Each jaw of a parallel gripper rides on one of these, 2,400 a year. Datum: middle of its top face, +x outward.
- It runs in a channel 18 wide on two bought roller cages, 20 long, with 2 mm crossed rollers centred at y = ±8.75, 6.8 down. Travel is 21 mm between stops, and a cage rolls half that. End plates, screwed on by M2 at y = ±4, 4.8 down, hold the cages in.
- A finger block sits on top: two M3 at x = ±5, two 2.5 mm dowels at x = ±12.
- Below hangs a drive bracket with a neck 10 x 5, round-ended, centred at x = -9.5, y = -4, its top 8.3 down. It is screwed from above by one M2.5 at x = -9 and brings 70 N from 30.5 down.
- A loose shutter round that neck, its top 10 down, must not lift.
- A sensor lead passes at x = -4, y = -4.

Length comes first: a 20 mm cage that rolls 10.5 along the slider needs 30.5, so I make it 31. The body is 17 wide, 0.5 clear of the channel on each side, and 8.8 high.

The rollers ask for hard tracks, hence 100Cr6, milled and tapped soft, then induction hardened and ground in the two races only and blackened.

The bracket's neck stands 4 mm beside the slider's middle and has only one screw, so it sits in a pocket 1.5 deep, with 0.05 all round, which limits how far it can turn. Part of that depth is a land 1 mm high under the slider, which also stays 0.2 above the shutter and keeps it down. The M2.5 head is sunk 2.8 into the top, so the finger block lies flat. A 3 mm hole lets the sensor lead through.

CAD program (CadQuery, mm):

```python
"""Slider."""

import math
import cadquery as cq

PITCH = {2: 0.4, 2.5: 0.45, 3: 0.5, 4: 0.7}
CLEAR = {2: 2.2, 2.5: 2.7, 3: 3.4}
BREAK = 0.3
FIT = 0.02  # dowel holes are reamed so much under for a press, and over for a slip fit
SEAT_PLAY = 0.05  # all round what is screwed into a milled seat
LEAD_HOLE = 3
BLOCK_TAP = 5
WIPER_TAP = 3.2
CHANNEL_W = 18
SLIDER_L, SLIDER_W, SLIDER_H, SLIDER_TOP = 31, 17, 8.8, 85
ROLLER = 2
WAY_Y, WAY_Z = (CHANNEL_W + SLIDER_W) / 4, 78.2
RACE_Z = WAY_Z - SLIDER_TOP  # the rollers' line, from the slider's top
VEE = ROLLER / math.sqrt(2)  # from a roller's centre to the root of a 90 degree race
ROOT_W = 0.5
ROOT_R = VEE + 0.2
RACE_SINK = 3  # lead-in at each end of a race
SLIDER_SCREW, SLIDER_DOWEL, DOWEL = 5, 12, 2.5  # holes to each side of the slider's middle
DOWEL_SEAT = 5
WIPER_SCREW_Y, WIPER_SCREW_Z = 4, -4.8
NECK_X, NECK_Y, NECK_W = (-14.5, -4.5), -4, 5
NECK_SCREW_X, NECK_BORE, NECK_BORE_DEPTH = -9, 5, 2.8
LAND_END, LAND_WALL, LAND_H, NECK_SEAT = 10, 1, 1, 1.5  # a land under the slider keeps the shutter down, and has the neck's seat
NECK_TOP = NECK_SEAT - LAND_H - SLIDER_H
SLIDER_LEAD_X = -4


def right_face(x):
    return cq.Workplane("YZ", origin=(x, 0, 0))


def left_face(x):
    return cq.Workplane(cq.Plane(origin=(x, 0, 0), xDir=(0, -1, 0), normal=(-1, 0, 0)))


def tapped(points, d, depth):
    """A blind thread, with the tap drill one and a half pitches deeper."""
    return points.cboreHole(d - PITCH[d], d, depth, depth + 1.5 * PITCH[d])


def races(z):
    """The two ways across the guide: a square on its corner about each row of rollers, with reliefs."""
    ways = cq.Workplane("YZ").pushPoints([(-WAY_Y, z), (WAY_Y, z)])
    vees = ways.polygon(4, 2 * VEE).extrude(SLIDER_L, both=True)
    reliefs = (
        cq.Workplane("YZ")
        .pushPoints([(-WAY_Y, z), (WAY_Y, z)])
        .rect(2 * ROOT_R, ROOT_W)
        .extrude(SLIDER_L, both=True)
    )
    return vees.union(reliefs)


def race_lead_in(face, z):
    cone = cq.Solid.makeCone(
        RACE_SINK / 2, 0, RACE_SINK / 2, cq.Vector(0, 0, 0), cq.Vector(0, 0, -1)
    )
    return face.pushPoints([(-WAY_Y, z), (WAY_Y, z)]).eachpoint(
        lambda loc: cone.moved(loc), useLocalCoordinates=True
    )


def slot(x0, x1, width, z, height):
    """A slot along the neck's line, between limits, down from z."""
    return (
        cq.Workplane("XY", origin=((x0 + x1) / 2, NECK_Y, z))
        .slot2D(x1 - x0, width)
        .extrude(-height)
    )


slider = (
    cq.Workplane("XY")
    .rect(SLIDER_L, SLIDER_W)
    .extrude(-SLIDER_H)
    .faces(">Z")
    .edges()
    .chamfer(BREAK)
    .cut(races(RACE_Z))
    .cut(race_lead_in(right_face(SLIDER_L / 2), RACE_Z))
    .cut(race_lead_in(left_face(-SLIDER_L / 2), RACE_Z))
)

# the land, and the seat of the bracket's neck
slider = slider.union(
    slot(NECK_X[0] - LAND_WALL, LAND_END, NECK_W + 2 * LAND_WALL, -SLIDER_H, LAND_H)
).cut(
    slot(NECK_X[0] - SEAT_PLAY, NECK_X[1] + SEAT_PLAY, NECK_W + 2 * SEAT_PLAY, NECK_TOP, NECK_SEAT)
)
seat_rim = slider.faces("<Z").val().innerWires()[0]
slider = slider.newObject(seat_rim.Edges()).chamfer(BREAK)

top = cq.Workplane("XY")
slider = (
    slider.copyWorkplane(top)
    .pushPoints([(NECK_SCREW_X, NECK_Y)])
    .cboreHole(CLEAR[2.5], NECK_BORE, NECK_BORE_DEPTH, SLIDER_H)
)
slider = (
    slider.copyWorkplane(top)
    .pushPoints([(SLIDER_LEAD_X, NECK_Y)])
    .hole(LEAD_HOLE, SLIDER_H + LAND_H)
)

# the block's screws and dowels, and the plates' screws
slider = tapped(
    slider.copyWorkplane(top).pushPoints([(-SLIDER_SCREW, 0), (SLIDER_SCREW, 0)]), 3, BLOCK_TAP
)
slider = (
    slider.copyWorkplane(top)
    .pushPoints([(-SLIDER_DOWEL, 0), (SLIDER_DOWEL, 0)])
    .cskHole(DOWEL - FIT, DOWEL - FIT + 2 * BREAK, 90, DOWEL_SEAT)
)
for face in (right_face(SLIDER_L / 2), left_face(-SLIDER_L / 2)):
    slider = tapped(
        slider.copyWorkplane(face).pushPoints(
            [(-WIPER_SCREW_Y, WIPER_SCREW_Z), (WIPER_SCREW_Y, WIPER_SCREW_Z)]
        ),
        2,
        WIPER_TAP,
    )

result = slider
```
